Two side-brush gearboxes in each robot vacuum need a lower housing, 120,000 a year, that stands on the chassis floor and carries the brush's output journal. From the output axis and the floor's inner face: the output gear (28.6 mm across) starts 2.3 mm up, and its acetal journal of 6 mm runs down through a 9.9 mm hole in the 2.5 mm floor; an equal gear turns 16.5 mm along on a fixed 2 mm pin that starts 0.9 mm up, the motor's pinion lies 33 mm along under a 24.4 mm motor, and a cover closes the box at 10.5 mm. Two chassis bosses end 8.9 mm up, at 8.25 mm along and 21.5 mm to either side; the output gives 0.08 N m at a jam, among dust and hair.

The journal can run directly in the housing if the material suits it, and nylon against acetal does, at brush speed and with about 6 N of tooth load at a jam (0.08 / 0.014). So the case is moulded in PA6 and needs no bush.

The bearing is a boss of 9.6 mm with a 6.2 mm bore. It passes through the floor's hole down to the belly. That makes it 4.7 mm long, and it also centres the gearbox in the chassis. It tapers both ways from the case's floor, because each half of the mould draws its own end: inside the case it narrows upward to 9.60 mm, and its lowest 2.5 mm narrow downward, from 9.70 mm under the case to 9.65 mm at the belly. With a single upward taper they would widen toward the belly instead, by 0.03 mm a side against the mould's pull.

Walls of 1.6 mm follow the gears at a radius of 17 mm, which leaves them about 1 mm, and narrow to 14 mm under the motor. The fixed pin stands in a blind bore of 2.04 mm, closed at the bottom against dust.

Two ears at the rim rest on the chassis bosses, with 2.9 mm holes, so that one pair of screws can clamp cover and case together.

The model, in CadQuery:

```python
"""Brush case, about the output axis. Heights count from the ground under the robot; the inner face of the chassis floor lies at FLOOR, 14.5 mm up."""

from math import acos, cos, degrees, radians, sin, tan
import cadquery as cq

SIDES = (-1, 1)


def pair(x, y):
    """A place on the left side, and its twin on the right."""
    return [(x, side * y) for side in SIDES]


DRAFT = 1
DEEP_DRAFT = 0.6
LEAD_IN = 0.3
CLEAR = {2: 2.2, 2.2: 2.5, 2.5: 2.7, 2.6: 2.9, 3: 3.3}
PIN_SLIP = 2.04
BASE = 12
WALL = 2.5
FLOOR = BASE + WALL
BRUSH_MODULE = 0.5
BRUSH_PINION = 10
BRUSH_WHEEL = 56
BRUSH_STAGE = BRUSH_MODULE * (BRUSH_PINION + BRUSH_WHEEL) / 2
BRUSH_CASE_R, BRUSH_WALL, BRUSH_SPLIT, BRUSH_GEAR_Z, BRUSH_EARS = 17, 1.6, 25, 16.8, pair(8.25, 21.5)
BRUSH_END_R = 14
EAR_R = 3.6


def lean(height, draft=DRAFT):
    """How far a drafted wall leans over that height."""
    return abs(height) * tan(radians(draft))


def polar(r, angle, about=(0, 0)):
    return about[0] + r * cos(radians(angle)), about[1] + r * sin(radians(angle))


def level(z, x=0):
    return cq.Workplane("XY", origin=(x, 0, z))


def post(d, root, tip, draft):
    """A round boss on the output axis, d across at the tip."""
    return level(root).circle(d / 2 + lean(tip - root, draft)).extrude(tip - root, taper=draft)


def bore(x, d, mouth, end, lead=LEAD_IN):
    """The tool for a hole with a lead-in at the mouth."""
    return (
        cq.Workplane("XZ", origin=(x, 0, 0))
        .polyline([(0, mouth), (d / 2 + lead, mouth), (d / 2, mouth - lead), (d / 2, end), (0, end)])
        .close()
        .revolve(360, (0, 0), (0, 1))
    )


def brush_outline(z, grow):
    """The outline round the three gears, at the height z."""
    r, end_r = BRUSH_CASE_R + grow, BRUSH_END_R + grow
    middle, end = (BRUSH_STAGE, 0), (2 * BRUSH_STAGE, 0)
    normal = degrees(acos((r - end_r) / BRUSH_STAGE))
    return (
        level(z)
        .moveTo(0, r)
        .threePointArc((-r, 0), (0, -r))
        .lineTo(BRUSH_STAGE, -r)
        .threePointArc(polar(r, -(90 + normal) / 2, middle), polar(r, -normal, middle))
        .lineTo(*polar(end_r, -normal, end))
        .threePointArc(polar(end_r, 0, end), polar(end_r, normal, end))
        .lineTo(*polar(r, normal, middle))
        .threePointArc(polar(r, (90 + normal) / 2, middle), (BRUSH_STAGE, r))
        .close()
    )


seat = BRUSH_GEAR_Z - 0.1
ear_x, ear_y = BRUSH_EARS[1]

case = brush_outline(BRUSH_SPLIT, 0).extrude(FLOOR - BRUSH_SPLIT, taper=DRAFT)
flange = (
    level(BRUSH_SPLIT - BRUSH_WALL, ear_x)
    .slot2D(2 * (ear_y + EAR_R), 2 * EAR_R, 90)
    .extrude(BRUSH_WALL)
)
ear_holes = (
    level(BRUSH_SPLIT - BRUSH_WALL)
    .pushPoints(BRUSH_EARS)
    .circle(CLEAR[2.6] / 2)
    .extrude(BRUSH_WALL)
)
cavity = brush_outline(BRUSH_SPLIT, -BRUSH_WALL).extrude(FLOOR + BRUSH_WALL - BRUSH_SPLIT, taper=DRAFT)

result = (
    case.union(flange)
    .cut(ear_holes)
    .cut(cavity)
    .union(post(9.6, FLOOR + BRUSH_WALL, seat, DEEP_DRAFT))
    .union(post(9.65, FLOOR, BASE, DEEP_DRAFT))  # under the case the mould draws downward
    .cut(bore(0, 6.2, seat, BASE))
    .union(level(FLOOR + BRUSH_WALL, BRUSH_STAGE).circle(5 / 2).extrude(seat - FLOOR - BRUSH_WALL))
    .cut(bore(BRUSH_STAGE, PIN_SLIP, seat, FLOOR + 0.9, 0.2))
)
```
